The rear cover of a servo motor must be sealed against water jets on a flat cast face that reaches about 110 °C; 5,000 seals are needed a year. Taking the motor axis as centre, the cover's rim is a cross made of two rectangles, 38 × 24.4 mm and 25.6 × 38 mm, with 1.5 mm outer corners and a 1.6 mm wall. Four M2 screws pass at ±15.3 and ±8.2 mm, four 2 mm feet at ±17.5 and ±10.7 mm hold the cover 1.2 mm off the face, and a round encoder base 29 mm across stands inside.

At 110 °C nitrile would harden, so this is fluoro rubber. The sheet is 1.5 mm thick; the feet stop the cover at 1.2 mm, a squeeze of 20 %.

The outline lies 0.2 mm inside the two rectangles, so that the squeezed rubber hardly stands out. Inside, one 29.6 mm hole clears the encoder base by 0.3 mm all round and leaves a broad, stiff frame that is easy to lay in place. The corners are cut away round the feet with 0.15 mm to spare, because rubber caught under a foot would lift the cover.

That leaves 1.4 mm of rubber between each screw hole and the central hole, and about 1 mm between hole and foot. Such webs are too narrow for a steel-rule die, so the gasket is cut by water jet. It must not be cut by laser: burnt fluoro rubber gives off hydrogen fluoride, which is toxic and corrosive.

The model, in FreeCAD:

```python
"""Cover gasket."""

import math
import FreeCAD as App
import Part
from FreeCAD import Vector

CLEARANCE = {2: 2.4, 2.2: 2.6, 2.5: 2.9, 3: 3.4}  # screw: clearance hole
MOTOR_SQUARE = 38
COVER_NOTCH = (12.8, 12.2)
COVER_NOTCH_R = 1.5
GASKET_T = 1.5
ENCODER_D = 29
COVER_SCREW_AT = (15.3, 8.2)
COVER_SCREW = 2
COVER_STOP_D = 2  # four feet that fix the gasket's squeeze


def corners_of(x, y):
    return [(x, y), (-x, y), (-x, -y), (x, -y)]


COVER_SCREWS = corners_of(*COVER_SCREW_AT)
COVER_STOPS = corners_of(MOTOR_SQUARE / 2 - COVER_NOTCH_R, COVER_NOTCH[1] - COVER_NOTCH_R)


def centred_box(x, y, width, depth):
    return Part.makeBox(width, depth, GASKET_T, Vector(x - width / 2, y - depth / 2, 0))


def upright_edges(shape):
    return [e for e in shape.Edges if abs(e.CenterOfMass.z - GASKET_T / 2) < 0.01]


def cover_plate(inset=0.0):
    plate = centred_box(0, 0, MOTOR_SQUARE - 2 * inset, 2 * (COVER_NOTCH[1] - inset))
    plate = plate.fuse(centred_box(0, 0, 2 * (COVER_NOTCH[0] - inset), MOTOR_SQUARE - 2 * inset))
    plate = plate.removeSplitter()

    def is_inner(e):
        return max(abs(e.CenterOfMass.x), abs(e.CenterOfMass.y)) < COVER_NOTCH[0] - inset + 0.1

    outer = [e for e in upright_edges(plate) if not is_inner(e)]
    plate = plate.makeFillet(max(COVER_NOTCH_R - inset, 0.8), outer)
    inner = [e for e in upright_edges(plate) if is_inner(e)]
    return plate.makeFillet(COVER_NOTCH_R + inset / 2, inner)


gasket = cover_plate(0.2)
gasket = gasket.cut(Part.makeCylinder(ENCODER_D / 2 + 0.3, GASKET_T))
for x, y in COVER_SCREWS:
    gasket = gasket.cut(Part.makeCylinder(CLEARANCE[COVER_SCREW] / 2, GASKET_T, Vector(x, y, 0)))

stop_side = 2 * COVER_NOTCH_R + COVER_STOP_D + 0.3
for x, y in COVER_STOPS:
    stop = centred_box(x + math.copysign(COVER_NOTCH_R, x), y + math.copysign(COVER_NOTCH_R, y), stop_side, stop_side)
    stop = stop.makeFillet(COVER_STOP_D / 2 + 0.15, upright_edges(stop))
    gasket = gasket.cut(stop)

result = gasket
Part.show(result)
```
